A bar across the guitar's body anchors all six strings, and two studs hold that bar. Design the stud; 10,000 a year are needed.

Datum is the bar's underside, 5 mm above the body's top. At each end the bar has a hook, 4.8 mm thick, with a slot 8.5 mm wide that opens toward the neck. It is slid onto the studs from the tail side and kept there only by the strings; it must neither drop nor tip off.

The strings pull 460 N toward the neck, at 5.2 mm above the datum, and slightly upward. Each stud takes half.

In the body is a bushing, flush with the top, threaded M8 x 1.25 and 22 mm deep. Height should be adjustable with a screwdriver from above. The stud is exposed to sweat.

Half the pull is 230 N, and it acts 10.2 mm above the body, so the stud is loaded in bending. Its thinnest section is the 6.2 mm thread relief, whose lower end lies 0.5 mm above the body: 230 x 9.7 / 23.4 mm³ = 95 MPa. Free-cutting steel takes that with a good margin. It is turned, slotted and nickel-plated.

The hook sits on an 8 mm neck between a 14 mm collar and a 14 mm head. The gap is 5 mm for a 4.8 mm hook, so the bar slides on easily yet can tip very little before collar and head catch it.

The M8 shank is 20 mm long below the 2 mm collar. It reaches 17 mm into the bushing, which spreads the bending over many threads and leaves 5 mm for lowering; the collar meets the body after 3 mm. The head is 3.5 mm high, chamfered for the hand, with a 1.5 mm slot.

The model, in OpenSCAD:

```openscad
// Stud.

$fn = 96;

STUD_D = 8;
THREAD_RELIEF = 2.5;
SLOT = 1.5;

// Profile of an M8 shank below z = top, with its chamfer and relief.
function m8_shank(top, length) =
    let (r = STUD_D / 2)
    [
        [0, top - length],
        [r - 0.9, top - length],
        [r, top - length + 0.9],
        [r, top - THREAD_RELIEF],
        [r - 0.9, top - THREAD_RELIEF],
        [r - 0.9, top]
    ];

STUD_HEAD = 14;
COLLAR_T = 2;
STUD_NECK = 5;
STUD_TOP = 8.5;
STUD_PROFILE = concat(
    m8_shank(-COLLAR_T, 20),
    [
        [STUD_HEAD / 2, -COLLAR_T],
        [STUD_HEAD / 2, 0],
        [STUD_D / 2, 0],
        [STUD_D / 2, STUD_NECK],
        [STUD_HEAD / 2, STUD_NECK],
        [STUD_HEAD / 2, STUD_TOP - 0.8],
        [STUD_HEAD / 2 - 1, STUD_TOP],
        [0, STUD_TOP]
    ]
);

width = SLOT;
depth = SLOT;

difference() {
    rotate_extrude()
        polygon(STUD_PROFILE);
    translate([0, 0, STUD_TOP])
        cube([2 * STUD_HEAD, width, 2 * depth], center = true);
}
```
